The top skin of a patrol robot's hull: it sheds rain and gives access to the electronics below.

- Datum: hull middle at the side shells' top edge; x rearward, y right, z up (mm).
- Rim in plan: y = ±275 up to x = ±337, ±195 at ±497, ±180 at ±686.
- Six posts with M5 threads: (±560, ±148), tops at z = 23; (−315, ±45), tops at z = 68.
- Electronics tray below: x ±291, y ±160.
- Mast, 70 wide, leans forward 30° and fills x = 267 to 406 at z = 68.
- Pole, 40 × 40, at (668, −148).
- Cable grommets for 20 mm holes at (±600, ±95).
- Two lids with M6 latches at x = −194 and 171, y = ±192; 9 mm rivet nuts.
- Stop button, 22.5 mm hole, at (395, −150).
- Nobody stands on it. 30 a year.

One skin of 1,372 × 550 mm without a seam keeps rain out best. At 30 a year it is vacuum formed from ASA over a buck, 3 mm thick, and a router cuts the openings.

The posts set two levels: flat ends at z = 26 and a crown at z = 71. From y = ±75 the crown falls at 14°, so water runs off. A 45° shoulder along each side lets the part leave the buck and stiffens the edge.

Two openings, 236 and 276 mm long and 320 mm wide, expose the tray. An 84 mm bridge stays between them. The rear opening runs on into a 73 mm slot for the mast, which leaves 1.5 mm each side for a foam seal to cover. The pole gets a notch open to the edge, 3 mm clear of it.

Latch and button holes are drilled square to the sloping crown, so their heads seat flat.

Round post holes would be too tight for heat and frost. Over 40 K, ASA (0.095 mm per metre and kelvin) moves 1.12 × (0.095 − 0.023) × 40 = 3.2 mm more than the aluminium frame between the end posts, and across, where they stand 296 mm apart, 0.296 × 0.072 × 40 = 0.85 mm. Holes of 5.5 mm would allow 0.5 mm, and the skin would bow or bend the posts. So the four holes at the ends are slots 6.5 × 9 mm along x, which allow 4 mm along and 1.5 mm across, under 15 mm washers, and the two on the crown are slots 5.5 × 7 mm along x, which their 9.5 mm heads still cover when the skin has moved. All six screws are drawn just tight enough to let the skin slide; a drop of threadlocker deep in each post, clear of the ASA that it can crack, keeps them there.

The part in build123d (millimetres):

```python
"""Deck. z counts from the ground here: the brief's z = 0 is at 537."""

import math
from build123d import *

def sin(degrees):
    return math.sin(math.radians(degrees))


def cos(degrees):
    return math.cos(math.radians(degrees))


def tan(degrees):
    return math.tan(math.radians(degrees))


Z = Vector(0, 0, 1)
ON_FLOOR = (Align.CENTER, Align.CENTER, Align.MIN)
SIGNS = (-1, 1)
CLEAR = {3: 3.4, 4: 4.5, 5: 5.5, 6: 6.6, 8: 9}
TUBE = 30
RAIL_Y = 148
RAIL_HALF = 688
POST_X = 315
CROSS_Z = 500
DECK_POST_X = 560
CROWN_POST_Y = 45
SKIN_T = 3
SKIN_Y = 275
SKIN_END = 686
SHOULDER_Z = 537
CREASE_X = 337
TAPER = 0.5
NECK_X = 497
NECK_TAPER = 0.08
DECK_Z, CROWN_Z, CROWN_Y, CROWN_SLOPE, CROWN_X, CREASE_R = 563, 608, 75, 14, 450, 8
OPENING_Y = 160
LATCH_Y = 192
FRONT_OPENING = (-298, -62)
REAR_OPENING = (22, 298)
LATCH_X = (-194, 171)
STOP_BUTTON = (395, -150)
MAST_LEAN = 30
MAST_DEEP = 120
MAST_WIDE = 70
PLATE_T = 8
MAST_BASE_Z = CROSS_Z + TUBE / 2 + PLATE_T
MAST_BASE_X = 384
POLE = 40
POLE_Y = -RAIL_Y
POLE_X = RAIL_HALF - POLE / 2


def bore(d, spots, way, depth):
    """Plain or tapped holes from each spot along way."""
    with Locations(*[Plane(Vector(spot), z_dir=way) for spot in spots]):
        Cylinder(d / 2, depth, align=ON_FLOOR, mode=Mode.SUBTRACT)


def rounded(*corners):
    """A face through corners (x, y) or (x, y, radius)."""
    face = Face(Wire.make_polygon([c[:2] for c in corners]))
    for corner in corners:
        if len(corner) > 2:
            face = face.fillet_2d(corner[2], [face.vertices().sort_by_distance((*corner[:2], 0))[0]])
    return face if face.normal_at().Z > 0 else -face


def oblong(x0, x1, y0, y1, r):
    return rounded((x0, y0, r), (x1, y0, r), (x1, y1, r), (x0, y1, r))


def behind(point, normal, inset):
    return Plane(Vector(point) - Vector(normal).normalized() * inset, z_dir=normal)


def faceted(box, planes):
    """What is left of a box (x0, x1, y0, y1, z0, z1) behind all the planes."""
    with BuildPart() as block:
        with Locations(box[::2]):
            Box(box[1] - box[0], box[3] - box[2], box[5] - box[4], align=Align.MIN)
        for plane in planes:
            split(bisect_by=plane, keep=Keep.BOTTOM)
    return block.part


def creases(part, outward):
    """The edges between two faces that both look along outward, as (convex, concave)."""
    faces = [f for f in part.faces() if f.normal_at().dot(outward) > 0.3]
    found = ([], [])
    for k, a in enumerate(faces):
        for b in faces[:k]:
            for edge in set(a.edges()) & set(b.edges()):
                mid = edge @ 0.5
                if a.normal_at(mid).get_angle(b.normal_at(mid)) > 1:
                    found[part.is_inside(mid + (a.normal_at(mid) - b.normal_at(mid)).normalized() * 0.5)].append(edge)
    return found


NECK_Y = SKIN_Y - TAPER * (NECK_X - CREASE_X)


def on_crown(x, y, lift=0):
    """A point on the crown's slope, and the way out of the deck there."""
    out = Vector(0, math.copysign(sin(CROWN_SLOPE), y), cos(CROWN_SLOPE))
    return Vector(x, y, CROWN_Z - (abs(y) - CROWN_Y) * tan(CROWN_SLOPE)) + out * lift, out


def crown_section(lift, bevel_at=None):
    """The deck's crown across the hull, lift above its face; bevel_at is for the lids, and unused here."""
    y, top, floor = CROWN_Y + lift * tan(CROWN_SLOPE / 2), CROWN_Z + lift, 480
    half = [(y, top, 40 + lift)]
    if bevel_at:
        drop = top - (bevel_at - y) * tan(CROWN_SLOPE)
        half += [(bevel_at, drop, lift - 4), (bevel_at + 40, drop - 40 * tan(CROWN_SLOPE + 26))]
    else:
        half += [(300, top - (300 - y) * tan(CROWN_SLOPE))]
    half += [(half[-1][0], floor)]
    return rounded(*half, *[(-c[0], *c[1:]) for c in half[::-1]])


def deck_body(inset, below=0):
    """All under the deck's face: a shoulder at 45 degrees along each side, flat ends and a crown between them."""
    box, out = (-SKIN_END - below, SKIN_END + below, -300, 300, SHOULDER_Z - below, 640), lambda slope: math.hypot(1, slope)
    middle = [behind((0, b * SKIN_Y, SHOULDER_Z), (0, b, 1), inset) for b in SIGNS]
    middle += [behind((a * CREASE_X, b * SKIN_Y, SHOULDER_Z), (a * TAPER, b, out(TAPER)), inset) for a in SIGNS for b in SIGNS]
    necks = [behind((a * NECK_X, b * NECK_Y, SHOULDER_Z), (a * NECK_TAPER, b, out(NECK_TAPER)), inset) for a in SIGNS for b in SIGNS]
    ramps = [behind((a * CROWN_X, 0, CROWN_Z), (a, 0, 1), inset) for a in SIGNS]
    with BuildPart() as crown:
        extrude(Plane.YZ * crown_section(-inset), SKIN_END, both=True)
        add(faceted(box, middle + ramps), mode=Mode.INTERSECT)
        fillet(creases(crown.part, Z)[0], 2 * CREASE_R - inset)
    with BuildPart() as deck:
        add(faceted((*box[:5], DECK_Z - inset), necks))
        fillet([e for e in creases(deck.part, Z)[0] if abs((e % 0).X) > 0.9], 2 * CREASE_R - inset)
        add(crown.part)
    return deck.part


def mast_x(z):
    return MAST_BASE_X - (z - MAST_BASE_Z) * tan(MAST_LEAN)


MAST_HALF_X = MAST_DEEP / 2 / cos(MAST_LEAN)
DECK_POSTS = [(a * DECK_POST_X, b * RAIL_Y) for a in SIGNS for b in SIGNS]
CROWN_POSTS = [(-POST_X, b * CROWN_POST_Y) for b in SIGNS]
DECK_SLOT, CROWN_SLOT = (9, 6.5), (7, CLEAR[5])  # along x and across: the skin slides on its posts in heat and frost
DECK_PORT = (600, 95)
DECK_PORTS = [(a * DECK_PORT[0], b * DECK_PORT[1]) for a in SIGNS for b in SIGNS]
LATCHES = [(x, b * LATCH_Y) for x in LATCH_X for b in SIGNS]


def deck_openings():
    notch, y = mast_x(CROWN_Z - SKIN_T) + MAST_HALF_X + 2, MAST_WIDE / 2 + 1.5
    half = [(REAR_OPENING[0], OPENING_Y, 20), (REAR_OPENING[1], OPENING_Y, 20), (REAR_OPENING[1], y, 6), (notch, y, 6)]
    return [oblong(*FRONT_OPENING, -OPENING_Y, OPENING_Y, 20), rounded(*half, *[(x, -y, r) for x, y, r in half[::-1]])]


def pole_notch():
    return oblong(POLE_X - POLE / 2 - 3, SKIN_END + 20, -SKIN_Y, POLE_Y + POLE / 2 + 3, 4)


with BuildPart() as deck:
    add(deck_body(0))
    add(deck_body(SKIN_T, 5), mode=Mode.SUBTRACT)
    extrude([*deck_openings(), pole_notch()], CROWN_Z + 1, dir=Z, mode=Mode.SUBTRACT)
    for slot, posts in ((DECK_SLOT, DECK_POSTS), (CROWN_SLOT, CROWN_POSTS)):
        with BuildSketch():
            with Locations(*posts):
                SlotOverall(*slot)
        extrude(amount=CROWN_Z + 1, mode=Mode.SUBTRACT)
    bore(20, DECK_PORTS, Z, CROWN_Z)
    for d, spot in [(9, latch) for latch in LATCHES] + [(22.5, STOP_BUTTON)]:
        at, out = on_crown(*spot, 1)
        bore(d, [at], -out, SKIN_T + 2)

result = deck.part
```
